Please design the cover for the battery opening in the back of our serving robot. The opening is 210 mm wide and 230 mm high, and runs out through the lower edge of a 1.2 mm steel shell. Datum is the middle of that lower edge. The shell has four M4 nuts, 115 mm to each side, at heights of 24.5 and 224.5 mm. A switch and a charging socket limit you to 135 mm each side, and the shell's shoulder to 265 mm in height.

The cover also carries a 66 mm loudspeaker on its inside, 90 g, centred 180 mm up, with M3 screws on a 53 mm square and a cone 56 mm across. Its sound has to get out, and so does the warm air from battery and electronics. The battery's top is 103 mm up, and the electronics stand on a plate 145 mm up. Caretakers take the cover off for every battery change. It gets wiped with a wet cloth. 200 a year.

Nothing here needs depth, so the cover is one flat sheet: 1.21 mm DC01, laser cut and powder coated. Its cut edges are drawn square, but are brushed round before coating, as caretakers handle them. All its openings come from the same cut.

It measures 248 × 249 mm and laps the shell by 19 mm at the sides and top, which covers the four nuts with metal to spare. The lower edge is level with the shell's. The screw holes are 4.8 mm for M4, because the nuts sit in a folded and welded shell that varies more than a flat plate.

Twelve slots of 60 × 4 mm, in two columns centred 70 mm up, give about 2,800 mm² for air. But they end 100 mm up, 45 mm below the electronics, and the speaker blocks the grille, so alone they would keep the electronics' warm air in. Twelve more such slots therefore stand beside the speaker: a column of six, 11 mm apart, centred 70 mm to each side and 190 mm up. They bring the area for air to about 5,700 mm², and stay 7 mm clear of the speaker's frame and 5 mm inside the edge of the shell's opening. The speaker's grille is 37 holes of 4 mm in three rings round a centre hole. They end at a radius of 26 mm, inside the cone's 28. Four 3.4 mm holes take the speaker's screws, so it comes away with the cover.

CAD program (CadQuery, mm):

```python
"""Hatch, drawn lying flat: y is the height above the shell's lower edge, and z points outward from the shell's face."""

import cadquery as cq

SKIN_T = 1.21
CLEAR = {3: 3.4, 4: 4.5, 5: 5.5, 6: 6.6, 8: 9}  # clearance holes
COARSE = {3: 3.6, 4: 4.8}  # the same in covers, which meet folded and welded pieces
FLOOR_Z = 35
HATCH_W, HATCH_H, HATCH_LAP = 210, 230, 19  # opening in the back
VENT, VENT_PITCH, VENT_Z, GRILLE_D, GRILLE_PITCH = (60, 4), (76, 11), 70, 4, 8
TOP_VENT_SPAN, TOP_VENT_Z = 140, 190  # the two columns beside the speaker
HATCH_BOLTS = (230, 200)
SPEAKER_AT = (0, 215)
SPEAKER_BOLTS = 53

# Covers the battery's way out; has the vents and the speaker's grille
grille = SPEAKER_AT[1] - FLOOR_Z
hatch = (
    cq.Workplane("XY")
    .box(HATCH_W + 2 * HATCH_LAP, HATCH_H + HATCH_LAP, SKIN_T, centered=(True, False, False))
    .edges("|Z")
    .fillet(6)
)

vents = cq.Workplane("XY", origin=(0, VENT_Z, 0)).rarray(*VENT_PITCH, 2, 6).slot2D(*VENT).extrude(SKIN_T)
# lets out the electronics' warm air
top_vents = (
    cq.Workplane("XY", origin=(0, TOP_VENT_Z, 0))
    .rarray(TOP_VENT_SPAN, VENT_PITCH[1], 2, 6)
    .slot2D(*VENT)
    .extrude(SKIN_T)
)
hatch = hatch.cut(vents).cut(top_vents)

speaker = cq.Workplane("XY", origin=(SPEAKER_AT[0], grille, 0))
hatch = hatch.cut(speaker.circle(GRILLE_D / 2).extrude(SKIN_T))
for ring in (1, 2, 3):
    holes = speaker.polarArray(GRILLE_PITCH * ring, 0, 360, 6 * ring).circle(GRILLE_D / 2).extrude(SKIN_T)
    hatch = hatch.cut(holes)

hatch_holes = (
    cq.Workplane("XY", origin=(0, (HATCH_H + HATCH_LAP) / 2, 0))
    .rarray(*HATCH_BOLTS, 2, 2)
    .circle(COARSE[4] / 2)
    .extrude(SKIN_T)
)
speaker_holes = speaker.rarray(SPEAKER_BOLTS, SPEAKER_BOLTS, 2, 2).circle(CLEAR[3] / 2).extrude(SKIN_T)
hatch = hatch.cut(hatch_holes).cut(speaker_holes)

result = hatch
```
